Under a robot's outer arm a spline nut turns fast, within reach of fingers. It needs a guard. Datum: nut axis and the arm's flat underside; depths count downward.

- The flat face reaches 38.7 mm from the axis, with two M3 threads 33 mm either side. The screws have Ø7 washers.
- Fixed nut housing: Ø48, down to 7 mm.
- Turning nut: Ø39, then Ø35 down to 26 mm; a rubber ring of the same Ø35 ends at 31 mm.
- A Ø38 stop collar on the tool shaft rises to 34 mm in normal work, and to 31 mm at the hard stop. It must not touch the guard.
- No load but handling; visible; indoors.
- 800 a year.

A thin shell with no load suits ABS. At 800 a year a small two-part mould pays, and the shape pulls straight out of it.

The cap follows what it covers. The upper part, Ø57 outside, passes the fixed housing with 2 mm to spare; below 17 mm it steps in to Ø50. It ends at 32 mm, so the collar stays 2 mm below it in normal work. At the hard stop the collar enters the Ø41 mouth with 1.5 mm all round.

Walls are 2 mm, growing to 2.2 mm at the flange. Above the step they are drafted 4° inside and 4.7° outside, below it 1.5°. The flange is Ø76 and 2.5 mm thick, just inside the arm's flat face, and leaves a flat seat for both washers. The gate sits on its rim, which keeps the seat flat. Hollow corners are rounded, 1 mm outside and 0.5 mm inside, so the plastic flows and does not crack there.

The model, in CadQuery:

```python
"""Nut cap."""

import math
import cadquery as cq

LOOSE = {3: 3.8, 4: 5}  # screw holes that are laser-cut or moulded
PAD_Z = 229
CAP_Z, CAP_STEP_Z, CAP_R, CAP_STEP_R, CAP_FLANGE_R, CAP_FLANGE_T, CAP_WALL, CAP_MOUTH, CAP_SCREW_R = 197, 212, 25, 28.5, 38, 2.5, 2, 41, 33


def tan(angle):
    return math.tan(math.radians(angle))


def turned(*outline):
    """A body of revolution about z, from (radius, height) points."""
    return cq.Workplane("XZ").polyline(outline).close().revolve(360, (0, 0), (0, 1))


def cap_body(wall):
    """The stepped cap under the spline nut, or with a wall its room; z = 0 lies on the arm's flat underside, PAD_Z above the robot's table."""
    step, end, top = CAP_STEP_Z - PAD_Z + wall, CAP_Z - PAD_Z + wall, 0 if wall else -CAP_FLANGE_T
    upper, lower = CAP_STEP_R - wall, CAP_R - wall
    upper_end, lower_end = upper + step * tan(4), lower + (end - step) * tan(1.5)
    flange = [] if wall else [(CAP_FLANGE_R, 0), (CAP_FLANGE_R - 0.1, top)]
    body = turned((0, 0), *flange, (upper, top), (upper_end, step), (lower, step), (lower_end, end), (0, end))
    # the cap's inside corners, or the room's outside edges
    rounded = (upper_end, lower_end) if wall else (upper, lower)
    return (
        body.edges("%CIRCLE")
        .filter(lambda e: any(abs(e.radius() - r) < 0.001 for r in rounded))
        .fillet(CAP_WALL / (4 if wall else 2))
    )


result = (
    cap_body(0)
    .cut(cap_body(CAP_WALL))
    .copyWorkplane(cq.Workplane("XY"))
    .circle(CAP_MOUTH / 2)
    .cutThruAll()
    .pushPoints([(0, CAP_SCREW_R), (0, -CAP_SCREW_R)])
    .circle(LOOSE[3] / 2)
    .cutThruAll()
)
```
